- Foot of a small two-armed robot that stands on a table at indoor events. Ten a year.
- Datum: the centre of the foot, with the robot facing forward.
- A 30 x 30 mm wooden post stands on the centre, with a pilot in its end for a 5 x 45 wood screw.
- Four triangular wooden braces, 30 mm thick, lean on the post's faces and reach 89 mm from the centre. Each takes a 4 x 40 wood screw from below, 40 mm from the centre.
- The whole robot weighs about 4.75 kg. People hit a button 109 mm behind the centre with 50 N straight down, and it must not tip.
- The free patch of table is 450 mm wide and 350 deep. Nothing may scratch it.
- It is in full view.

The push sets the depth. At 300 mm deep, the rear edge lies 150 mm from the centre, 41 mm behind the push, so a vertical push can't tip the robot. The width is 380 mm. Both fit the table patch.

I use 18 mm MDF, routed and painted white. It is flat, and at 750 kg/m³ it puts about 1.5 kg at the lowest point. The thickness leaves 27 mm of the 5 x 45 screw in the post and 22 mm of each 4 x 40 screw in its brace.

The five clearance holes, one of 5.5 mm and four of 4.5 mm, are countersunk at 90° from below, so no head stands out to mark the table. All machining apart from the outline is therefore on one face, and the board is routed upside down. The corners have an 8 mm radius.

The part in FreeCAD (millimetres):

```python
"""Base."""

import math
import FreeCAD as App
import Part
from FreeCAD import Vector

BASE_W, BASE_D, BASE_R = 380, 300, 8
BASE_T = 18
POST = 30
BRACE_SCREW_OUT = 25  # from the post's face
POST_SCREW = (5, 45, 5.5, 3.5)
BRACE_SCREW = (4, 40, 4.5, 2.8)


def bolt_circle(pcd, start=0):
    return [Vector(pcd / 2 * math.cos(a), pcd / 2 * math.sin(a), 0) for a in (math.radians(start + 90 * k) for k in range(4))]


BASE_BRACE_SCREWS = bolt_circle(POST + 2 * BRACE_SCREW_OUT)

base = Part.makeBox(BASE_W, BASE_D, BASE_T, Vector(-BASE_W / 2, -BASE_D / 2, 0))
base = base.makeFillet(BASE_R, [e for e in base.Edges if abs(e.CenterOfMass.z - BASE_T / 2) < 1e-6])
for (d, _, clear, _), spots in ((POST_SCREW, [Vector(0, 0, 0)]), (BRACE_SCREW, BASE_BRACE_SCREWS)):
    for spot in spots:
        base = base.cut(Part.makeCylinder(clear / 2, BASE_T, spot))
        # 90 degree countersink, open at the underside
        base = base.cut(Part.makeCone(d, 0, d, spot))

result = base
Part.show(result)
```
